This housing takes a microscope's light to the right eyepiece and swings to suit the eyes. Datum: the tube's face and the swing axis. It turns on a 25.96 mm spindle, which clamps a 5 mm floor under a 30.6 mm flange with 140 N; the flange ends 8.2 mm up. A 31.9 mm prism cell fills 8.5 to 31.5 mm, and a 32.08 mm plug is pressed in from 32 to 37 mm, where the left housing's 36 mm hub begins. The eyepiece axis lies 32 mm right and 20 mm down, with a 29.9 mm cell at the same height and an M34 x 0.75 tube at 74 mm. A 21 mm beam joins the cells at 21 mm. A 3 mm pin stands 3 mm out of the tube, at radius 27 mm, 25° below horizontal right; it must stop the swing 22° up and 11° down. The left housing needs a 3 mm stop pin in this hub, 2.5 mm up on its left. Yearly: 12.

Two parallel bores and a cross hole do the optical work, so I mill the housing from one block of 6061, which keeps them true to each other. The fine eyepiece thread is cut on the lathe.

- **Hub:** 36 mm across and 37 mm high, leaving the upper half to the left housing. Its bore steps from 26 mm in the floor to 31 mm round the flange and 32 mm for the cell and plug.
- **Eye bore:** 30 mm, down to 8.5 mm, so both cells stand at one height. The bores are 37.7 mm apart, which leaves 6.7 mm of wall.
- **Beam hole:** 21 mm, drilled in through the hub's far side in line with the eye bore.
- **Swing:** only the hub touches the tube; the body stands 0.5 mm off it. A curved groove 6 mm wide, 3 mm deep in the body, stops against the tube's pin.
- **Second stop:** a 2.98 mm cross hole in the floor grips the left housing's pin.

CAD program (OpenSCAD, mm):

```openscad
// Right prism housing.

$fn = 96;

PIN_D = 3;
PIN_SEAT = 2.98;
EYE_X = 32;
EYE_DROP = 20;
EYE_SWING = [-22, 11];
HOUSING_L = 74;
HUB_D = 36;
EYE_BORE = 30;
HUB_BORE = 32;
SPINDLE_D = 26;
EYE_THREAD = 34;
EYE_CORE = 33.2;
EYE_PIN_R = 27;
EYE_PIN_ANGLE = -25;
EYE_PIN_OUT = 3;
EYE_THREAD_L = 6.5;
HUB_L = HOUSING_L / 2;
HUB_FLOOR = 5;
HUB_SEAT = 8.5;
HUB_GAP = 0.5;
EYE_PRISM = 21;
EYE_BEAM = 21;
CELL_FLOOR = 2;
EYE_BEAM_Z = HUB_SEAT + CELL_FLOOR + EYE_PRISM / 2;

eye = [EYE_X, -EYE_DROP];
corner_r = 9;
eps = 0.01;

// A hole down from an open face at this place.
module hole(d, depth, place) {
    translate([place.x, place.y, place.z - depth])
        cylinder(d = d, h = depth + eps);
}

module body() {
    offset(r = corner_r) offset(delta = -corner_r)
        polygon([[8, 13], [38, 12], [60, -6], [60, -32], [42, -48], [14, -44], [10, -14]]);
}

module with_hub() {
    offset(r = -corner_r) offset(delta = corner_r) {
        body();
        circle(d = HUB_D);
    }
}

module prism_housing() {
    difference() {
        union() {
            difference() {
                translate([0, 0, HUB_GAP])
                    linear_extrude(HOUSING_L - HUB_GAP) body();
                translate([0, 0, -eps])
                    cylinder(d = HUB_D + 2 * HUB_GAP, h = HOUSING_L + 2 * eps);
            }
            translate([0, 0, HUB_GAP])
                linear_extrude(HUB_L - HUB_GAP) with_hub();
            cylinder(d = HUB_D, h = HUB_GAP + eps);
        }
        hole(SPINDLE_D, HUB_L + eps, [0, 0, HUB_L]);
        hole(HUB_BORE - 1, HUB_L - HUB_FLOOR, [0, 0, HUB_L]);
        hole(HUB_BORE, HUB_L - HUB_SEAT, [0, 0, HUB_L]);
        hole(EYE_THREAD, EYE_THREAD_L, [eye.x, eye.y, HOUSING_L]);
        hole(EYE_CORE, EYE_THREAD_L + 2, [eye.x, eye.y, HOUSING_L]);
        hole(EYE_BORE, HOUSING_L - HUB_SEAT, [eye.x, eye.y, HOUSING_L]);
        // drilled from under the other housing; the prism's cell closes it
        translate([eye.x, eye.y, EYE_BEAM_Z])
            rotate([0, 90, atan2(-eye.y, -eye.x)])
                cylinder(d = EYE_BEAM, h = 2 * HUB_D);
    }
}

// A groove whose ends meet a stop pin at these angles, `overrun` past their centres.
module pin_track(radius, angles, depth, overrun) {
    short = overrun / radius * 180 / PI;
    first = angles[0] + short;
    last = angles[1] - short;
    rotate([0, 0, first])
        rotate_extrude(angle = last - first)
            translate([radius - PIN_D, 0]) square([2 * PIN_D, depth]);
    for (a = [first, last])
        rotate([0, 0, a])
            translate([radius, 0, 0]) cylinder(r = PIN_D, h = depth);
}

module right_prism_housing() {
    difference() {
        prism_housing();
        pin_track(EYE_PIN_R, [for (angle = EYE_SWING) EYE_PIN_ANGLE + angle], EYE_PIN_OUT + HUB_GAP, 1.45);
        translate([0, 0, HUB_FLOOR / 2])
            rotate([0, -90, 0])
                cylinder(d = PIN_SEAT, h = HUB_D / 2 + eps);
    }
}

right_prism_housing();
```
